- Insulates a 10 kV conductor where it passes through an earthed steel wall, and holds it firmly. Must pass a 75 kV impulse.
- Datum: the wall's face on the switch side, on the conductor's axis.
- Conductor: copper bar 22.2 mm in diameter, from 155 mm behind the face to 244.3 mm in front, tapped M10 at both ends. Bars bolt against its end faces.
- Wall: 87 mm hole, with four M8 threads on a 90 mm square. Wall and backing plate are 11.8 mm thick together. The bushing goes in from the switch side.
- Bare live metal stays 120 mm from earth. Neighbouring bushings are 210 mm away.
- Load: an earthing blade can push the front end with 72.5 N m / 0.22 m = 330 N. Take it in any direction.
- Damp, dusty air without rain.
- 360 a year.

I cast the body in epoxy round the copper bar, so that no air gap is left along it. The mould splits along the axis, which frees the sheds, and slides form the bolt holes.

- **Length:** the epoxy covers all but 6 mm at each end of the bar, so connections seat on copper. Behind the wall, bare metal begins 149 − 11.8 = 137 mm from the steel.
- **At the wall:** the body swells to 82 mm and puts 30 mm of epoxy round the bar, a mean of 75 / 30 = 2.5 kV/mm. The 2.5 mm of air left in the hole has to be proved by the impulse test.
- **Sheds:** four behind and six in front lengthen the path over the dirty surface. They are 82 mm across, so the rear ones pass the 87 mm hole.
- **Strength:** a sideways 330 N bends the 50 mm core with 330 × 208 / 12,272 = 5.6 MPa.
- **Flange:** 120 mm square and 14 mm thick, it covers the hole and takes the four bolts.

CAD program (FreeCAD, mm):

```python
"""Wall bushing."""

import FreeCAD as App
import Part
from FreeCAD import Vector

CHANNEL = (76.2, 38.1, 5)
CLEAR = {4: 4.5, 5: 5.5, 6: 6.6, 8: 9, 10: 11, 12: 13.5, 16: 17.5, 20: 21}  # clearance holes
SHED_LAND, SHED_FULLNESS = 2, (1.4, 0.8, 1.4)  # plain core between two sheds; how full the curve is at root, tip and root
WALL_RAIL = (76.2, 38.1, 5)
POST_H = 130
POST_D = 82
POST_CORE = 50
WALL_BUSHING_OUT, WALL_BUSHING_IN = WALL_RAIL[0] + CHANNEL[1] + POST_H, 155
WALL_BUSHING_FLANGE, WALL_BUSHING_BOLTS, WALL_STEM_D = (120, 14), (90, 90, 2, 2), 22.225


def grid(step_x, step_y, nx, ny, centre=(0, 0)):
    return [(centre[0] + (i - (nx - 1) / 2) * step_x, centre[1] + (j - (ny - 1) / 2) * step_y) for i in range(nx) for j in range(ny)]


def sheds(core, tip, start, pitch, count):
    """The edges of a row of sheds, from the lowest upward. Each flows out of the core and round its tip in one curve."""
    root = (pitch - SHED_LAND) / 2
    chord = ((tip / 2 - core / 2) ** 2 + root ** 2) ** 0.5
    low_pull, tip_pull, high_pull = [fullness * chord / 3 for fullness in SHED_FULLNESS]
    edges = []
    for k in range(count):
        z = start + k * pitch
        if k > 0:
            edges.append(Part.makeLine(Vector(core / 2, 0, z - pitch + root), Vector(core / 2, 0, z - root)))
        poles = [
            Vector(core / 2, 0, z - root),
            Vector(core / 2, 0, z - root + low_pull),
            Vector(tip / 2, 0, z - tip_pull),
            Vector(tip / 2, 0, z + tip_pull),
            Vector(core / 2, 0, z + root - high_pull),
            Vector(core / 2, 0, z + root),
        ]
        flanks = Part.BSplineCurve()
        flanks.buildFromPolesMultsKnots(poles, [4, 2, 4], [0, 1, 2], False, 3)
        edges.append(flanks.toShape())
    return edges


r, stem, (side, thick) = POST_CORE / 2, WALL_STEM_D / 2, WALL_BUSHING_FLANGE
low, high = 6 - WALL_BUSHING_IN, WALL_BUSHING_OUT - 6

# Half section of the body, with the sheds in its outline
lower = sheds(POST_CORE, POST_D, low + 20, 28, 4)
upper = sheds(POST_CORE, POST_D, high - 160, 28, 6)
collar = Part.makePolygon([
    lower[-1].Vertexes[-1].Point,
    Vector(r, 0, -28),
    Vector(POST_D / 2, 0, -14),
    Vector(POST_D / 2, 0, thick + 6),
    Vector(r, 0, thick + 22),
    upper[0].Vertexes[0].Point,
])
bore = Part.makePolygon([
    upper[-1].Vertexes[-1].Point,
    Vector(r, 0, high - 2),
    Vector(r - 2, 0, high),
    Vector(stem, 0, high),
    Vector(stem, 0, low),
    Vector(r - 2, 0, low),
    Vector(r, 0, low + 2),
    lower[0].Vertexes[0].Point,
])
profile = Part.Wire(lower + collar.Edges + upper + bore.Edges)
body = Part.Face(profile).revolve(Vector(0, 0, 0), Vector(0, 0, 1), 360)

# Flange
flange = Part.makeBox(side, side, thick, Vector(-side / 2, -side / 2, 0))
flange = flange.makeFillet(14, [e for e in flange.Edges if e.BoundBox.ZLength > thick / 2])
holes = [Part.makeCylinder(r, thick + 2, Vector(0, 0, -1))]
holes += [Part.makeCylinder(CLEAR[8] / 2, thick + 2, Vector(x, y, -1)) for x, y in grid(*WALL_BUSHING_BOLTS)]
flange = flange.cut(holes)

result = flange.fuse(body)
Part.show(result)
```
